A robot's 32 kg battery, 480 mm long, 440 mm wide and 120 mm high with 5 mm rounded long edges, slides in and out between two of these guides, which span 466 mm between two upright aluminium walls. Measured from the battery's side and mid-height, there is room for 60 mm outward, 68 mm down and 71 mm up, and the battery's tether must hook on 16 mm inward, near the open end. The guide must also hold the battery level when it is drawn out until only 110 mm remains inside, and survive salt air and driving shocks; 40 are needed a year.

The battery must be held from below, from the side and, once it overhangs, from above. A channel does all three in one piece. I laser-cut and bend it from 3 mm 5052 aluminium, which welds to both walls and resists salt.

The channel is 122 mm high inside, 2 mm more than the battery, with 1.5 mm of side play. Its bends have a 3 mm inside radius, so they clear the battery's 5 mm edges.

With 110 mm inside, the centre of mass lies 130 mm outside. The inner end lifts with 314 × 130 / 110 = 371 N, or 186 N per rail. Even at the flange's lip, 31.5 mm from the web and spread over 60 mm, this gives about 65 MPa. The lower flange takes (314 + 371) / 2 = 343 N at its open end, where the weld to the wall supports it.

A 6 mm tether hole lies 15 mm from each end. The same piece can therefore be turned round for the other side.

The part in CadQuery (millimetres):

```python
"""Battery rail."""

import cadquery as cq

BELLY_T = 4
HULL_REAR = 700
BATTERY = (480, 440, 120)
HATCH_T = 10
BATTERY_PLAY = 1.5
TETHER_Y = -16
TETHER_HOLE = 15
BULKHEAD_X = HULL_REAR + HATCH_T - BATTERY[0]

RAIL_L = HULL_REAR - BELLY_T - BULKHEAD_X


def make_battery_rail():
    low, high, web = -BATTERY[2] / 2 - 3, BATTERY[2] / 2 + BATTERY_PLAY + 3.5, BATTERY_PLAY + 3
    t, r = 3, 3  # sheet thickness and inside bend radius
    bend = r + t
    return (
        cq.Workplane("YZ")
        .moveTo(-30, low)
        .lineTo(web - bend, low)
        .tangentArcPoint((bend, bend))
        .lineTo(web, high - bend)
        .tangentArcPoint((-bend, bend))
        .lineTo(-30, high)
        .lineTo(-30, high - t)
        .lineTo(web - bend, high - t)
        .tangentArcPoint((r, -r))
        .lineTo(web - t, low + bend)
        .tangentArcPoint((-r, -r))
        .lineTo(-30, low + t)
        .close()
        .extrude(RAIL_L)
        # for the pack's tether
        .copyWorkplane(cq.Workplane("XY", origin=(0, 0, high)))
        .pushPoints([(x, TETHER_Y) for x in (TETHER_HOLE, RAIL_L - TETHER_HOLE)])
        .hole(6, 3)
    )


result = make_battery_rail()
```
